- Rotating disc of a motor's holding brake. Springs clamp it with 545 N between two flat steel faces; it must hold 10 N m even when friction has dropped by a quarter from new.
- Datum: the fixed plate's rubbing face, z 0, on the axis. The plate is 3.8 mm thick, in front of it, with a 53 mm bore.
- The armature behind is 4.8 mm thick. Sleeves set 8.5 mm from the datum to the magnet; 0.2 mm of that must stay as air gap.
- The sleeves leave a 74 mm circle free.
- Hub: 12 spline teeth, 5 mm wide, 40 mm root, 44 mm tip, tip corners rounded to 0.8 mm, ending at z 3. The disc is fitted by hand from behind and slides on it.
- Released, it turns at up to 3000 rpm, at about 100 °C.
- 20,000 a year.

With clamp force and room given, torque depends on radius and friction. I put the rubbing rings as far out as they go, 59 to 73 mm, a mean radius of 33 mm. With a lining friction of 0.4, two faces hold 2 × 0.4 × 545 × 0.033 = 14.4 N m; a quarter less friction still leaves 10.8 N m.

The whole disc is phenolic brake lining, hot pressed, so nothing has to be bonded on. Its thickness is 8.5 − 4.8 − 0.2 = 3.5 mm. Because that sets the air gap, both rings are faced after pressing; the rest lies 0.5 mm lower and stays as moulded.

The web alone would give the spline 2.5 mm. A 50 mm collar reaching 3 mm into the plate's bore makes it 6 mm, lead-ins included, and spreads the load on the soft teeth. They have at least 0.1 mm of play per flank to slide, and a 0.8 mm lead-in at the collar's end for mating by hand.

The model, in CadQuery:

```python
"""Friction disc. It rubs on a raised ring on each face; the front one lies on z = 0, with the collar below it."""

import math
import cadquery as cq

DRAFT = 1.5
DISC_T = 3.5
DISC_D, LINING_BORE, DISC_RELIEF, DISC_COLLAR_D, DISC_COLLAR_L = 73, 59, 0.5, 50, 3
SPLINES, SPLINE_ROOT, SPLINE_TIP, SPLINE_W, SPLINE_PLAY = 12, 40, 44, 5, 0.1  # 0.6 degrees of backlash
DISC_LEAD = 0.8


def tooth_outline(play):
    width = SPLINE_W + 2 * play
    return cq.Sketch().rect(width, width).vertices().fillet(0.8 + play)


def spline_cutters(play, station, depth, lean):
    """The spline's root circle and its teeth, widening downwards from the station."""
    end_play = play + depth * math.tan(math.radians(lean))
    root = (
        cq.Workplane("XY", origin=(0, 0, station))
        .circle(SPLINE_ROOT / 2 + play)
        .workplane(offset=-depth)
        .circle(SPLINE_ROOT / 2 + end_play)
        .loft(ruled=True)
    )
    tooth = (
        cq.Workplane("XY", origin=(SPLINE_TIP / 2 - SPLINE_W / 2, 0, station))
        .placeSketch(
            tooth_outline(play),
            tooth_outline(end_play).moved(cq.Location(cq.Vector(0, 0, -depth))),
        )
        .loft(ruled=True)
    )
    return [root] + [tooth.rotate((0, 0, 0), (0, 0, 1), i * 360 / SPLINES) for i in range(SPLINES)]


stock = 0.0

rim, lining, collar, web = DISC_D / 2, LINING_BORE / 2, DISC_COLLAR_D / 2, DISC_T - DISC_RELIEF
draft, lean = math.tan(math.radians(DRAFT)), 0.5
spline_l = web + DISC_COLLAR_L - DISC_LEAD

# A closed outline of (radius, station), to revolve.
disc = (
    cq.Workplane("XZ")
    .polyline([
        (0, -DISC_COLLAR_L),
        (collar - draft * (DISC_COLLAR_L + DISC_RELIEF), -DISC_COLLAR_L),
        (collar, DISC_RELIEF),
        (lining - DISC_RELIEF, DISC_RELIEF),
        (lining + stock, -stock),
        (rim + draft * stock, -stock),
        (rim - draft * (DISC_T + stock), DISC_T + stock),
        (lining + stock, DISC_T + stock),
        (lining - DISC_RELIEF, web),
        (0, web),
    ])
    .close()
    .revolve(360, (0, 0, 0), (0, 1, 0))
)

for cutter in spline_cutters(SPLINE_PLAY, web, spline_l, lean):
    disc = disc.cut(cutter)

lead_play = SPLINE_PLAY + spline_l * math.tan(math.radians(lean))
for cutter in spline_cutters(lead_play, web - spline_l, DISC_LEAD, 45):
    disc = disc.cut(cutter)

result = disc
```
